Design the housing around a planetary stage; it also mounts the whole gearbox. Datum: the joint face to the gearbox body, z along the output axis. At the joint a 50.39 mm cartridge rim, up to z = 4.2, centres it, and M3 screws come from below at ±26.2 and ±13 mm. Three planets of 30 teeth, module 0.5, 25 degrees, orbit at 12 mm radius between z = 18.2 and 28.2 and need a fixed internal gear that takes 19.5 Nm. The carrier is 49.6 mm across up to z = 17.5, then 37.4 up to 31.9. A taper roller bearing's 42 mm cup ends at z = 44.5 and carries 3,220 N; a ring with an M44 x 0.75 thread holds it. The machine's plate lies at z = 43, with a 50 H7 bore and four M5 threads on a 70 mm circle, at 45 degrees to x and y, bolted from the gearbox side. Hose spray must stay out, and the planet room needs a closable grease port. Yearly need: 1,500.

The internal gear needs 2 x 12 / 0.5 + 30 = 78 teeth, and each planet loads it with 19.5 / 0.0195 / 3 = 333 N. I cut the teeth into the housing itself, which saves a separate ring and takes the torque straight to the flange. That calls for steel: 42CrMo4, quenched and tempered before machining, so nothing distorts afterwards.

The body is turned, milled and then broached. The tooth roots lie on 40.25 mm and every other bore on the axis is at least 41 mm, so the broach passes right through. Register and bearing seat are ground.

The flange is 8 mm thick with a 50 mm pilot 5 mm high. Under it, corner scoops leave 5 mm from each bolt's centre to the wall, where an M5 head needs 4.25. An O-ring gland 1.15 mm deep surrounds the register at the joint. The M8 x 1 side port is tapped only 8.2 mm deep and goes on as a 3 mm hole.

The model, in FreeCAD:

```python
"""Output housing."""

import FreeCAD as App
import Part
from FreeCAD import Vector
from math import acos, cos, pi, radians, sin, tan

FRAME = 60
EDGE = 0.4
PILOT, BOLT_CIRCLE = 50, 70
HALF = FRAME / 2
FRONT_BEARING = (25, 42, 12)
GLAND_W = 2
GLAND_DEPTH = 1.15
SIDE_PLUG = 8
PLUG_PITCH = 1
LEVEL_DEPTH = 8.2
LEVEL_HOLE = 3
PORT_CHAMFER = 0.5
HOUSING_SCREW = 3
MODULE = 0.5
PLANET_PRESSURE = radians(25)  # sun, planets and ring: the steeper flanks keep the small sun from pitting
BACKLASH = 0.02
SUN_Z = 18
PLANET_Z = 30
RING_Z = SUN_Z + 2 * PLANET_Z
SHORT = 0.9
HOUSING_SCREWS = (26.2, 13)
HOUSING_TAP_L = 8
REGISTER = 50.4
FLANGE_AT, FLANGE_T, FLANGE_D, FLANGE_HOLE, PILOT_H = 35, 8, 79.5, 5.5, 5
FLANGE_TOP = FLANGE_AT + FLANGE_T
PILOT_TOP = FLANGE_TOP + PILOT_H
RELIEF_R, RELIEF_DEPTH = 25, 5  # corner scoops, measured in from the bolt circle
RELIEF_CIRCLE = BOLT_CIRCLE / 2 - RELIEF_DEPTH + RELIEF_R
LEVEL_AT = (10, 30.2)
RING_AT, RING_END, RING_ROOM, SEAT_AT = 18.2, 28.4, 41, 34.5  # all other bores are wider than the ring's roots: the broach goes right through
THREAD = 44
THREAD_RELIEF = 44.4
THREAD_AT = 44.2
SEAT_END = 42.7
POINT = 0.3  # length of a drill's point, in diameters


def turned(*corners):
    """A solid about z, from the (diameter, z) corners of its outline."""
    outline = dict.fromkeys([(0, corners[0][1]), *corners, (0, corners[-1][1])])
    points = [Vector(d / 2, 0, z) for d, z in outline]
    face = Part.Face(Part.makePolygon(points + points[:1]))
    return face.revolve(Vector(0, 0, 0), Vector(0, 0, 1), 360)


def tapped(d, pitch, length):
    return turned((d, 0), (d, length), (d - pitch, length), (d - pitch, length + 2 * pitch), (0, length + 2 * pitch + POINT * (d - pitch)))


def half_tooth(teeth, module, r, thinning, pressure):
    """Half the angle that an involute tooth spans at radius r."""
    pitch_r = teeth * module / 2
    roll = acos(min(1, pitch_r * cos(pressure) / r))
    return pi / 2 / teeth - thinning / 2 / pitch_r + tan(pressure) - pressure - tan(roll) + roll


def ring_gaps(length):
    """The room inside the ring gear, whose teeth stand on +x."""
    root, tip = MODULE * (RING_Z / 2 - SHORT), MODULE * (RING_Z / 2 + 1.25)
    middle = 0.6 * root + 0.4 * tip

    def at(k, side, r):
        angle = 2 * pi * (k + 0.5) / RING_Z + side * half_tooth(RING_Z, MODULE, r, -BACKLASH / 2, PLANET_PRESSURE)
        return Vector(r * cos(angle), r * sin(angle), RING_AT)

    outline = []
    for k in range(RING_Z):
        outline += [
            Part.Arc(at(k, -1, root), at(k, -1, middle), at(k, -1, tip)).toShape(),
            Part.LineSegment(at(k, -1, tip), at(k, 1, tip)).toShape(),
            Part.Arc(at(k, 1, tip), at(k, 1, middle), at(k, 1, root)).toShape(),
            Part.LineSegment(at(k, 1, root), at((k + 1) % RING_Z, -1, root)).toShape(),
        ]
    return Part.Face(Part.Wire(outline)).extrude(Vector(0, 0, length))


def port(d, depth):
    """A plug's port along -z, with its countersink, and drilled on past its thread."""
    core, end = d - PLUG_PITCH, -depth - 1.5 * PLUG_PITCH
    return turned((core, end), (core, -depth), (d, -depth), (d, -PORT_CHAMFER), (d + 2 * PORT_CHAMFER, 0))


def at_corners(circle, r, height):
    """Four upright cylinders, one towards each corner of the frame."""
    angles = [radians(a) for a in (45, 135, 225, 315)]
    return [Part.makeCylinder(r, height, Vector(circle * cos(a), circle * sin(a), 0)) for a in angles]


front, tips, gland = FRONT_BEARING[1], MODULE * (RING_Z - 2 * SHORT), REGISTER + 2 * GLAND_W

flange = Part.makeCylinder(FLANGE_D / 2, FLANGE_TOP)
reliefs = at_corners(RELIEF_CIRCLE, RELIEF_R, FLANGE_AT)
pilot = turned((PILOT, FLANGE_TOP), (PILOT, PILOT_TOP - EDGE), (PILOT - 2 * EDGE, PILOT_TOP))
bore = turned(
    (gland, 0), (gland, GLAND_DEPTH), (REGISTER + EDGE, GLAND_DEPTH), (REGISTER, GLAND_DEPTH + EDGE), (REGISTER, RING_AT), (tips - 1, RING_AT), (tips - 1, RING_END),
    (RING_ROOM, RING_END), (RING_ROOM, SEAT_AT), (front, SEAT_AT), (front, SEAT_END - EDGE), (front + EDGE, SEAT_END), (THREAD_RELIEF, SEAT_END), (THREAD_RELIEF, THREAD_AT),
    (THREAD, THREAD_AT), (THREAD, PILOT_TOP),
)
flange_holes = at_corners(BOLT_CIRCLE / 2, FLANGE_HOLE / 2, FLANGE_TOP)

housing = Part.makeBox(FRAME, FRAME, FLANGE_TOP, Vector(-HALF, -HALF, 0)).common(flange)
housing = housing.cut(reliefs).fuse(pilot).cut(bore)
housing = housing.cut(ring_gaps(RING_END - RING_AT)).cut(flange_holes)

screw = tapped(HOUSING_SCREW, 0.5, HOUSING_TAP_L)
for x in (-HOUSING_SCREWS[0], HOUSING_SCREWS[0]):
    for y in (-HOUSING_SCREWS[1], HOUSING_SCREWS[1]):
        housing = housing.cut(screw.translated(Vector(x, y, 0)))

level_port = port(SIDE_PLUG, LEVEL_DEPTH)
level_port.Placement = App.Placement(Vector(HALF, *LEVEL_AT), App.Rotation(Vector(0, 1, 0), 90))
level_hole = Part.makeCylinder(LEVEL_HOLE / 2, HALF / 2, Vector(HALF, *LEVEL_AT), Vector(-1, 0, 0))
housing = housing.cut(level_port).cut(level_hole)

result = housing.removeSplitter()
Part.show(result)
```
